A small vacuum pump on the floor of an electrical cabinet may leak oil, at its yearly oil change or from a seal. Catch at least half a litre under it.

Taken from the pump's centre, the pump covers 390 x 162 mm. It stands on four rubber mounts, 20 mm high and 20 across, at 195 x 140 mm; their M6 studs pass down through this part into the steel floor. A frame tube lies 92 mm in front of the centre and a thick baseplate 91 mm behind it. The pump is lifted slightly and drawn out to the front, over whatever stands there. Pump and mounts weigh 13 kg and shake a little. 300 a year are needed.

The tray has to reach past the pump on all sides yet fit between tube and baseplate. At 400 x 174 mm it does both, with 4 to 5 mm to spare at front and back.

Its walls are 12 mm high. Inside that is 397 x 171 x 10.5 mm, or 0.7 litre. The mounts hold the pump's feet 20 mm above the tray's floor, so the rims stay more than 9 mm below them and out of the pump's way.

It is laser-cut from 1.52 mm stainless sheet and folded up on four sides, which needs no press tool. The corners are welded oil-tight, and passivated afterwards. No coating can be rubbed through under the mounts. The four 6.6 mm stud holes are the only openings, and each lies under a mount's 20 mm plate, where sealant closes it.

The part in CadQuery (millimetres):

```python
"""Drip tray."""

import cadquery as cq

SHEET = 1.52
RELIEF = 2.5 * SHEET  # flanges stop this far short of a corner
SEAM = SHEET + 0.2  # or this far, where the corner is welded
CLEAR = {3: 3.4, 4: 4.5, 5: 5.5, 6: 6.6, 8: 9, 10: 11, 12: 13.5, 16: 17.5}
PUMP_FEET = (195, 140)
TRAY = (400, 174, 12)
UP = (True, True, False)


def folded(width, height, t, length):
    """Sheet bent at right angles into a channel along Y, open at the top."""
    outside = cq.Workplane("XY").box(width, length, height, centered=UP).edges("|Y and <Z").fillet(2 * t)
    inside = (
        cq.Workplane("XY", origin=(0, 0, t))
        .box(width - 2 * t, length, height, centered=UP)
        .edges("|Y and <Z")
        .fillet(t)
    )
    return outside.cut(inside)


x, y, h = TRAY[0] / 2, TRAY[1] / 2, TRAY[2]
tray = folded(2 * x, h, SHEET, 2 * y - 2 * RELIEF).union(
    folded(2 * y, h, SHEET, 2 * x - 2 * RELIEF).rotate((0, 0, 0), (0, 0, 1), 90)
)

# the corners are welded oil-tight
walls = cq.Workplane("XY", origin=(0, 0, RELIEF))
tray = tray.union(
    walls.pushPoints([(-x + SHEET / 2, 0), (x - SHEET / 2, 0)])
    .rect(SHEET, 2 * (y - SEAM))
    .extrude(h - RELIEF)
).union(
    walls.pushPoints([(0, -y + SHEET / 2), (0, y - SHEET / 2)])
    .rect(2 * (x - SEAM), SHEET)
    .extrude(h - RELIEF)
)

tray = tray.cut(
    cq.Workplane("XY").rarray(*PUMP_FEET, 2, 2).circle(CLEAR[6] / 2).extrude(SHEET)
)

result = tray
```
